The lid of a laboratory bath lies loose on a steel deck, over an opening of 162 x 152 mm with 2 mm corner radii. A part below the lid has to keep it in place. Positions are from the opening's middle, y to the front.

- The lid's flat underside is 8 mm above the deck's top. Its rim is 212 x 206 mm inside, centred at y = +11.
- Two 3.5 mm screws, put in from below at (±47, +11), hold lid and handle together and pass through this part.
- Set down up to 5 mm off, the lid must find its own way home. After that it may shift by 0.5 mm at most.
- Steam from a bath at 90 °C condenses below the lid. The drops must fall into the tank, not onto the deck.
- The liquid can stand 27 mm below the deck's top.
- Lid and handle weigh 0.42 kg. With this part, lifting must take less than 10 N.
- Make 1,500 a year.

This is a tray of 1 mm stainless 304, laser-cut and bent, which stands steam and glycol. Its floor lies flat against the lid, with two 3.9 mm holes for the screws.

The four walls are bent by 120°, so they lean in by 30°. At the deck's top they are 0.3 mm from the opening's edge, which holds the lid in place. Their feet are 8.7 mm lower and 5.3 mm inside the edge, so a lid set down 5 mm off still enters and slides home. Drops run down the same slope and fall from the feet into the tank, 18 mm above the liquid.

The walls stop 9 mm short of the corners. Their feet lean in 6 mm past the floor's edges, and full-length walls would run into each other.

The liner weighs 0.28 kg, so lifting takes (0.42 + 0.28) x 9.81 = 6.9 N.

The part in FreeCAD (millimetres):

```python
"""Lid liner."""

import FreeCAD as App
import Part
from FreeCAD import Vector

THIN = 1
BEND_R = 1.5


def pairs(x, *ys):
    return [(side * x, y) for y in ys for side in (-1, 1)]


LID_Y = 357
MOUTH_W, MOUTH_L, MOUTH_Y = 162, 152, 346
LINER_BEND, LINER_LEG, LINER_CORNER = 120, 15, 9
HANDLE_SCREWS = pairs(47, 0)
UP, DOWN, AFT, FORE, LEFT, RIGHT = (
    Vector(0, 0, 1), Vector(0, 0, -1), Vector(0, -1, 0), Vector(0, 1, 0), Vector(-1, 0, 0), Vector(1, 0, 0)
)

# Plate with chamfered corners, its top at z = 0
x, y, c = MOUTH_W / 2, MOUTH_L / 2, LINER_CORNER
corners = [
    (x, y - c), (x - c, y), (c - x, y), (-x, y - c),
    (-x, c - y), (c - x, -y), (x - c, -y), (x, c - y),
]
outline = Part.makePolygon([Vector(px, py, -THIN) for px, py in corners + corners[:1]])
plate = Part.Face(outline).extrude(UP * THIN)

# A bend and a leg along each side
flanges = []
for way, across, along in ((RIGHT, MOUTH_W, MOUTH_L), (LEFT, MOUTH_W, MOUTH_L), (FORE, MOUTH_L, MOUTH_W), (AFT, MOUTH_L, MOUTH_W)):
    edge = way * (across / 2)
    axis = way.cross(DOWN)
    half = axis * (along / 2 - LINER_CORNER)
    drop = DOWN * THIN
    root = Part.Face(Part.makePolygon([
        edge - half, edge - half + drop, edge + half + drop, edge + half, edge - half
    ]))
    centre = edge + DOWN * (BEND_R + THIN)
    flanges.append(root.revolve(centre, axis, LINER_BEND))
    leg_way = App.Rotation(axis, LINER_BEND).multVec(way)
    flanges.append(root.rotated(centre, axis, LINER_BEND).extrude(leg_way * LINER_LEG))
liner = plate.multiFuse(flanges).removeSplitter()

# Holes for the handle screws, whose places are given from the lid's middle, 11 mm in front of the opening's
for px, py in HANDLE_SCREWS:
    liner = liner.cut(Part.makeCylinder(3.9 / 2, 5, Vector(px, py + LID_Y - MOUTH_Y, -2.5)))

result = liner
Part.show(result)
```
